Staff push a disinfection tower by a handle that they can grip from any side. Four stainless posts carry it, 22 mm in diameter, upright, on R246 from the tower's axis at 45, 135, 225 and 315 degrees. Their tops are notched to fit a round bar of 22 mm and are welded to it.

At 135 degrees an emergency stop stands on top of the handle. A straight sleeve of 13.6 mm diameter, with the stop's cable inside, runs down vertically from it through the handle and into the post, on R246.

Glass lamps stand inside the handle and reach out to R136; knuckles need at least 60 mm from them. The worst push is 250 N, sideways, anywhere on the handle. It is wiped with disinfectant many times a day. 500 are needed a year.

A grip from any side means a closed hoop. I roll it from 304 tube, 22 x 2 mm, to a centreline of R246, so it lies on all four posts and needs no brackets. Its ends are butt welded. Stainless steel stands the wiping without a coating that hands would wear off.

The longest free stretch is between two posts, 348 mm apart. Taken as a straight beam on loose ends, 250 N in its middle gives 22 N m. The tube's section modulus is 577 mm3, so the stress is about 38 MPa, far below yield.

The inside of the hoop is at R235, which leaves 99 mm to the lamps.

At 135 degrees a 14 mm hole goes straight down through both walls for the 13.6 mm sleeve. It takes metal from top and bottom, which do little when the push comes sideways, and it lies on a post, where the hoop is supported.

The part in OpenSCAD (millimetres):

```openscad
// Handle ring.

$fn = 96;

DIAGONALS = [45, 135, 225, 315];

POST_XY = 174;
TUBE_D = 22;
RING_WALL = 2;
RING_R = POST_XY * sqrt(2);
STOP_ANGLE = DIAGONALS[1];
RING_HOLE = 14;

eps = 0.1;

module tube_profile() {
    difference() {
        circle(d = TUBE_D);
        circle(d = TUBE_D - 2 * RING_WALL);
    }
}

difference() {
    rotate_extrude($fn = 360)
        translate([RING_R, 0])
            tube_profile();

    // for the stop's sleeve, in line with the post below
    rotate([0, 0, STOP_ANGLE])
        translate([RING_R, 0, 0])
            cylinder(d = RING_HOLE, h = TUBE_D + 2 * eps, center = true);
}
```
